Round the steel face of a magnetic gripper, 1,000 a year need a grip surface that stops oily steel plate from sliding with 2 kg hanging sideways. It rests on a 40 mm square block; measured up from there, the steel pole inside it is 25 mm across to 3 mm, 25.92 mm to 7 mm, tapers back to 25 mm at 8 mm, and ends in the working face at 8.5 mm. The magnet draws the plate down to that face with about 270 N, and whatever the grip surface pushes back is lost to the load, so it must yield easily, and it must come off by hand when worn.

Oil and grip together suggest nitrile, compression moulded so that tread and hollow come from the tool.

The pad is 40 mm across and 9 mm high, so its tread stands 0.5 mm above the steel and touches first. Twenty pairs of blocks, parted by 1.3 mm radial channels, give the oil a way out. The ground between the blocks is level with the steel face.

Solid rubber would push back hard. A ring hollow 4.5 mm wide and 7 mm deep, open underneath, leaves a 1.2 mm outer skirt and a 1.5 mm roof that bend instead. I expect about 80 N of push-back, to be tested.

At the foot of the bore a 24.6 mm bead stretches into the pole's 25 mm neck and snaps behind the wider part. The same flexibility lets it strip off the mould core and, later, off the gripper.

The part in FreeCAD (millimetres):

```python
"""Pad."""

import math
import FreeCAD as App
import Part
from FreeCAD import Vector

LEAD_IN = 0.3
PLAY = 0.08  # the pole's wide part is this much smaller than SEAT_D
SEAT_D = 26
PAD_D = 40
PAD_HEIGHT = 9
PAD_EDGE = 0.3
FACE_D, FACE_EDGE = 25, 0.2
TREADS, TREAD_HEIGHT, TREAD_CHANNEL, TREAD_RIM = 20, 0.5, 1.3, 0.3
OUTER_BLOCK_TIP, OUTER_BLOCK_SHOULDER = 16.4, 17.5  # radii
INNER_BLOCK_TIP, INNER_BLOCK_SHOULDER, INNER_BLOCK_NOTCH, INNER_BLOCK_HORN = 13.2, 14.1, 15.3, 15.9
PAD_BEAD_D = 24.6  # stretched into the pole's groove
PAD_SKIRT, PAD_HOLLOW_WIDTH, PAD_HOLLOW_DEPTH = 1.2, 4.5, 7  # 60 Shore A; the ring hollow underneath keeps the pad soft
PAD_GROOVE_WIDTH, PAD_RIDGE_WIDTH, PAD_RIDGE_RAMP = 3, 4, 1

ORIGIN, AXIS = Vector(0, 0, 0), Vector(0, 0, 1)


def half_section(*corners):
    """Half of a round piece's section through its axis, from corners (diameter, z)."""
    points = [Vector(d / 2, 0, z) for d, z in corners]
    return Part.Face(Part.makePolygon(points + points[:1]))


def tread_edge(radius, side):
    """The point at that radius on the wall of a channel between tread blocks."""
    angle = math.pi / TREADS - math.asin(TREAD_CHANNEL / 2 / radius)
    return Vector(radius * math.cos(angle), side * radius * math.sin(angle), 0)


def tread_block(tip, shoulder, back, horn):
    """A scale whose round tip points to the centre."""
    return Part.Face(Part.Wire([
        Part.Arc(tread_edge(shoulder, 1), Vector(tip, 0, 0), tread_edge(shoulder, -1)).toShape(),
        Part.LineSegment(tread_edge(shoulder, -1), tread_edge(horn, -1)).toShape(),
        Part.Arc(tread_edge(horn, -1), Vector(back, 0, 0), tread_edge(horn, 1)).toShape(),
        Part.LineSegment(tread_edge(horn, 1), tread_edge(shoulder, 1)).toShape(),
    ]))


land, rim = PAD_HEIGHT - TREAD_HEIGHT, PAD_D / 2 - TREAD_RIM
ridge = PAD_GROOVE_WIDTH + PAD_RIDGE_WIDTH

# The bead at the foot of the bore snaps behind the outer pole's ridge
pad = half_section(
    (FACE_D + 2 * LEAD_IN, 0), (PAD_D, 0), (PAD_D, land),
    (FACE_D + 2 * FACE_EDGE, land), (FACE_D, land - FACE_EDGE), (FACE_D, ridge + PAD_RIDGE_RAMP),
    (SEAT_D - PLAY, ridge), (SEAT_D - PLAY, PAD_GROOVE_WIDTH), (PAD_BEAD_D, PAD_GROOVE_WIDTH), (PAD_BEAD_D, 2 * LEAD_IN),
).revolve(ORIGIN, AXIS, 360)
foot = [e for e in pad.Edges
        if isinstance(e.Curve, Part.Circle)
        and abs(e.Curve.Radius - PAD_D / 2) < 1e-4
        and abs(e.CenterOfMass.z) < 1e-4]
pad = pad.makeFillet(PAD_EDGE, foot)

hollow_outer = PAD_D / 2 - PAD_SKIRT
hollow_inner = hollow_outer - PAD_HOLLOW_WIDTH
hollow_middle = (hollow_inner + hollow_outer) / 2
spring = PAD_HOLLOW_DEPTH - PAD_HOLLOW_WIDTH / 2
hollow = Part.Face(Part.Wire([
    Part.LineSegment(Vector(hollow_inner, 0, 0), Vector(hollow_outer, 0, 0)).toShape(),
    Part.LineSegment(Vector(hollow_outer, 0, 0), Vector(hollow_outer, 0, spring)).toShape(),
    Part.Arc(Vector(hollow_outer, 0, spring), Vector(hollow_middle, 0, PAD_HOLLOW_DEPTH),
             Vector(hollow_inner, 0, spring)).toShape(),
    Part.LineSegment(Vector(hollow_inner, 0, spring), Vector(hollow_inner, 0, 0)).toShape(),
]))
pad = pad.cut(hollow.revolve(ORIGIN, AXIS, 360))

blocks = []
for profile in (
    tread_block(OUTER_BLOCK_TIP, OUTER_BLOCK_SHOULDER, rim, rim),
    tread_block(INNER_BLOCK_TIP, INNER_BLOCK_SHOULDER, INNER_BLOCK_NOTCH, INNER_BLOCK_HORN),
):
    block = profile.translated(Vector(0, 0, land)).extrude(Vector(0, 0, TREAD_HEIGHT))
    blocks += [block.rotated(ORIGIN, AXIS, 360 / TREADS * i) for i in range(TREADS)]
pad = pad.multiFuse(blocks).removeSplitter()

result = pad
Part.show(result)
```
